A knob on top of each arm of a wafer polisher sets the arm's height on its post. This sleeve links knob and arm. Sizes in mm, heights from the arm's underside at the middle setting.
- Post: stainless, 17.97 diameter, its end at +23. It must stay greased.
- Arm: 6 thick, hole 22.2. The block screwed under it has a recess 24 across and 2 deep.
- Knob's screw: stainless, M12 x 1, its flat tip resting on the post's end. Above the thread is a 14 mm neck with its shoulder at +42; the knob begins at +52.
- Travel: 5 down and 3 up, each ended by a firm stop.
- The arm weighs under 1 kg and must sink by itself when the screw is turned back.
- Touched daily, and splashed with slurry of pH 10.
- 240 a year.

Post and screw are both stainless, and a stainless sleeve could gall on either. I turn it from C360 brass, and chrome the outside, where slurry lands.

The 18 mm bore ends at +28, so its ceiling meets the post after 5 mm of descent. From there the M12 x 1 thread runs 11 mm up to +39. Above it a 14.5 mm mouth admits the screw's neck, whose shoulder, 3 mm higher, ends the lift. Both stops are therefore faces of the sleeve, with no added parts.

A flange of 23.94 mm, 2 mm thick, is trapped between block and arm and needs no screws of its own. The body is 22 mm across, which leaves a 2 mm wall. Just above the arm a groove 0.5 mm deep and 3 mm wide holds grease for the post, so that the arm's own weight can bring it down. The top, at +43, still clears the knob by 6 mm when the arm is fully raised.

The model, in build123d:

```python
"""Height sleeve. Heights here are over the bench: the arm's underside, the brief's zero, is at 316."""

from build123d import *

POST_D = 18
POST_TOP = 339
ARM_LOW = 316
SLEEVE_D, SLEEVE_TOP, SLEEVE_FLANGE = 22, 359, (24, 2)
KNOB_THREAD = 12
SLEEVE_MOUTH = 14.5
KNOB_SHOULDER = 358
SLEEVE_GROOVE = (19, 322, 325)  # holds the post's grease: diameter, from, to
ARM_DOWN = 5
ARM_UP = 3
UP = (Align.CENTER, Align.CENTER, Align.MIN)
CUT = Mode.SUBTRACT


def section(*points):
    """Half section of a round piece: (radius, height), or (radius, height, rounding)."""
    with BuildSketch() as half:
        Polygon(*[point[:2] for point in points], align=None)
        for r, z, rounding in (point for point in points if len(point) == 3):
            fillet(half.vertices().sort_by_distance((r, z, 0))[0], rounding)
    return Plane.XZ * half.sketch


r, bore, flange, low, ceiling = SLEEVE_D / 2, POST_D / 2, SLEEVE_FLANGE[0] / 2 - 0.03, ARM_LOW - SLEEVE_FLANGE[1], POST_TOP + ARM_DOWN
mouth, stop, (groove_d, groove_low, groove_top) = SLEEVE_MOUTH / 2, KNOB_SHOULDER - ARM_UP, SLEEVE_GROOVE
with BuildPart() as sleeve:  # tapped M12 x 1
    revolve(section((bore, low), (flange, low), (flange, ARM_LOW), (r, ARM_LOW), (r, SLEEVE_TOP - 1), (r - 1, SLEEVE_TOP),
                    (mouth, SLEEVE_TOP), (mouth, stop), (KNOB_THREAD / 2, stop), (KNOB_THREAD / 2, ceiling), (bore, ceiling)), Axis.Z)
    with Locations((0, 0, groove_low)):  # filled with waterproof grease, on which the arm sinks by its own weight
        Cylinder(groove_d / 2, groove_top - groove_low, align=UP, mode=CUT)

result = sleeve.part
```
